This rod keeps a robot's wrist level by joining two pins 1,250 mm apart, and carries up to 15 kN either way. A sealed roller bearing, 40 × 68 × 38 mm, sits at each end, centred on the rod's middle plane; its outer ring must be held both ways. On the inboard side, neighbours at both ends come up to 30 mm from that plane; only a 50 mm round shoulder on each pin runs on from there, up to the bearing's inner ring. Two things reach into the rod's path in front of the line of centres as it swings. One is a 98 mm round cap, whose axis comes within 103 mm of the line, 252 mm below the upper pin. The other is a motor 180 mm square, whose axis comes within 210 mm, 172 mm above the lower pin. Behind the line there is free room. The hall is dusty. 60 are needed a year.

Two bearing eyes and a long shank suit a sand casting in ductile iron, with both eyes bored in one clamping so that their axes stay parallel.

Each eye is 50 mm wide, which leaves 5 mm to the inboard neighbours, and about 98 mm across, so 15 mm of wall stands round the 68 mm seat. The bearing goes in from the outboard face against a 6 mm lip, and a circlip holds it.

The shank is about 62 × 34 mm and bows back up to 98 mm. A straight one would pass the cap with 103 − 31 − 49 = 23 mm; the bow opens that to about 95 mm.

It costs bending: 15 kN × 98 mm = 1.47 kN m. With the direct load that makes about 80 MPa, which ductile iron carries. The shank's edges are rounded by 7 mm.

The model, in build123d:

```python
"""Rear rod. Its origin is the lower pin's axis in the middle plane; X points forward, Y to the upper pin and -Z outboard."""

import math
from dataclasses import dataclass
from functools import cache
from typing import NamedTuple
from build123d import *

ARM_LENGTH = 1250
DRAFT = 1
STOCK = 3
LEAD_IN = 1


class Hub(NamedTuple):
    """A circle that an outline runs round."""

    x: float
    y: float
    r: float


EYE_HALF, EYE_LIP_D = 25, 60
EYE_BEARING = (40, 68, 38)  # sealed double-row roller bearing
CIRCLIP_GROOVE = 71
CIRCLIP_SLOT = 2.65
ROD_HALF = 17
REAR_EYE_R = 49
REAR_ROD_SIDE = [Hub(0, 0, REAR_EYE_R), (6, 62, 40), (-58, 170, 160), (-68, 930, 600), (8, 1185, 50), Hub(0, ARM_LENGTH, REAR_EYE_R), (-66, 1170, 200), (-130, 935, 660), (-120, 130, 220)]


def left(x, y, across):
    """A place on the rod's outboard side, which is the robot's left, with its z pointing outward."""
    return Location(Plane((x, y, -across), x_dir=(1, 0, 0), z_dir=(0, 0, -1)))


def right(x, y, across):
    return Pos(x, y, across)


def outline(points):
    """A face round corners (x, y, radius) and hubs, taken anticlockwise."""
    count, centres = len(points), [Vector(p[0], p[1]) for p in points]
    radii = [p.r if isinstance(p, Hub) else 0 for p in points]
    ways = []
    for k in range(count):
        run = centres[(k + 1) % count] - centres[k]
        ways.append(run.normalized().rotate(Axis.Z, math.degrees(math.asin((radii[k] - radii[(k + 1) % count]) / run.length))))
    bends = []
    for k, point in enumerate(points):
        come, go = ways[k - 1], ways[k]
        turn = math.degrees(math.atan2(come.cross(go).Z, come.dot(go)))
        if radii[k]:
            bends.append([centres[k] + come.rotate(Axis.Z, turn % 360 * share - 90) * point.r for share in (0, 0.5, 1)])
        else:
            reach = point[2] * abs(math.tan(math.radians(turn / 2)))
            inward = (go - come).normalized() * point[2] * (1 / math.cos(math.radians(turn / 2)) - 1)
            bends.append([centres[k] - come * reach, centres[k] + inward, centres[k] + go * reach])
    with BuildSketch(mode=Mode.PRIVATE) as sketch:
        with BuildLine():
            for k, bend in enumerate(bends):
                Line(bends[k - 1][2], bend[0])
                if points[k][2]:
                    ThreePointArc(*bend)
        make_face()
    face = sketch.face()
    return face if face.normal_at().Z > 0 else -face


def disc(diameter, x=0, y=0):
    return Face(Wire.make_circle(diameter / 2, Plane((x, y, 0))))


def drafted(face, half, mode=Mode.ADD):
    """A prism that tapers both ways from the mould's parting."""
    side = extrude(face, amount=half, taper=DRAFT, mode=Mode.PRIVATE)
    return add(side + side.mirror(Plane.XY), mode=mode)


def prism(face, low, high, place=Pos(), mode=Mode.ADD):
    return extrude(place * Pos(0, 0, low) * face, amount=high - low, mode=mode)


def barrel(diameter, low, high, place=Pos(), mode=Mode.ADD):
    return prism(disc(diameter), low, high, place, mode)


def boss(diameter, low, high, place=Pos()):
    """A cast boss that has its diameter at the top."""
    with Locations(place * Pos(0, 0, (low + high) / 2)):
        Cone(diameter / 2 + (high - low) * math.tan(math.radians(DRAFT)), diameter / 2, high - low)


def lathed(points, place=Pos(), mode=Mode.ADD):
    """A body of revolution through points (diameter, z)."""
    section = Face(Wire.make_polygon([(d / 2, 0, z) for d, z in points]))
    return revolve(place * section, Axis.Z.located(place), mode=mode)


def round_off(part, radius):
    """Rounds the edges of a drafted body's two sides."""
    fillet([e for e in part.edges() if min(abs(v.Z) for v in e.vertices()) > 1 and is_sharp(e, part)], radius)


def is_sharp(edge, part):
    middle = edge.position_at(0.5)
    normals = [f.normal_at(middle) for f in part.faces() if any(e.is_same(edge) for e in f.edges())]
    return len(normals) == 2 and normals[0].get_angle(normals[1]) > 40


@dataclass
class Facing:
    """A round face, milled at z = 0 of its place."""

    place: Location
    outer: float
    inner: float = 0
    stock: float = STOCK

    def cut(self):
        lathed([(self.inner, 0), (self.outer, 0), (self.outer, self.stock + 1), (self.inner, self.stock + 1)], self.place, Mode.SUBTRACT)


@dataclass
class Bore:
    """A seat that is opened from a cored or cut hole, with a lead-in."""

    place: Location
    d: float
    depth: float
    cored: float
    lead_in: float = LEAD_IN

    def cut(self):
        mouth = [(self.d, -self.lead_in), (self.d + 2 * self.lead_in, 0)] if self.lead_in else [(self.d, 0)]
        lathed([(0, 0), (0, -self.depth), (self.d, -self.depth), *mouth], self.place, Mode.SUBTRACT)


@dataclass
class Undercut:
    """What a disc cutter takes out below z = 0 of its place: a circlip's groove, or spot faces behind a flange."""

    place: Location
    d: float
    width: float
    points: tuple = ((0, 0),)

    def cut(self):
        with Locations([self.place * Pos(x, y, -self.width / 2) for x, y in self.points]):
            Cylinder(self.d / 2, self.width, mode=Mode.SUBTRACT)


def eye_cuts(x, y, radius):
    """The seat of a link's bearing: it goes in from the left against a lip, and a circlip holds it."""
    face = left(x, y, EYE_HALF)
    return [Facing(face, 2 * radius + 6, EYE_LIP_D - 6), Bore(face, EYE_BEARING[1], EYE_HALF + EYE_BEARING[2] / 2, EYE_LIP_D - 2, 0.5),
            Undercut(left(x, y, EYE_BEARING[2] / 2 + CIRCLIP_SLOT), CIRCLIP_GROOVE, CIRCLIP_SLOT)]


def eye_bosses(ends, radius):
    for x, y in ends:
        boss(2 * radius, 0, EYE_HALF + STOCK, left(x, y, 0))
        boss(2 * radius, 0, EYE_HALF, right(x, y, 0))


@cache
def eye_cores(ends):
    with BuildPart() as cores:
        for x, y in ends:
            barrel(EYE_LIP_D, -EYE_HALF - 30, EYE_HALF + 30, Pos(x, y))
    return cores.part


ROD_ENDS = ((0, 0), (0, ARM_LENGTH))
REAR_ROD_CUTS = [cut for x, y in ROD_ENDS for cut in eye_cuts(x, y, REAR_EYE_R)]


@cache
def rear_rod_skin():
    with BuildPart() as skin:
        drafted(outline(REAR_ROD_SIDE), ROD_HALF)
        round_off(skin.part, 7)
        eye_bosses(ROD_ENDS, REAR_EYE_R)
    return skin.part


blank = rear_rod_skin()
cuts = REAR_ROD_CUTS
core = eye_cores(ROD_ENDS)

with BuildPart() as part:
    add(blank)
    if core:
        add(core, mode=Mode.SUBTRACT)
    for feature in cuts:
        feature.cut()

result = part.part
```
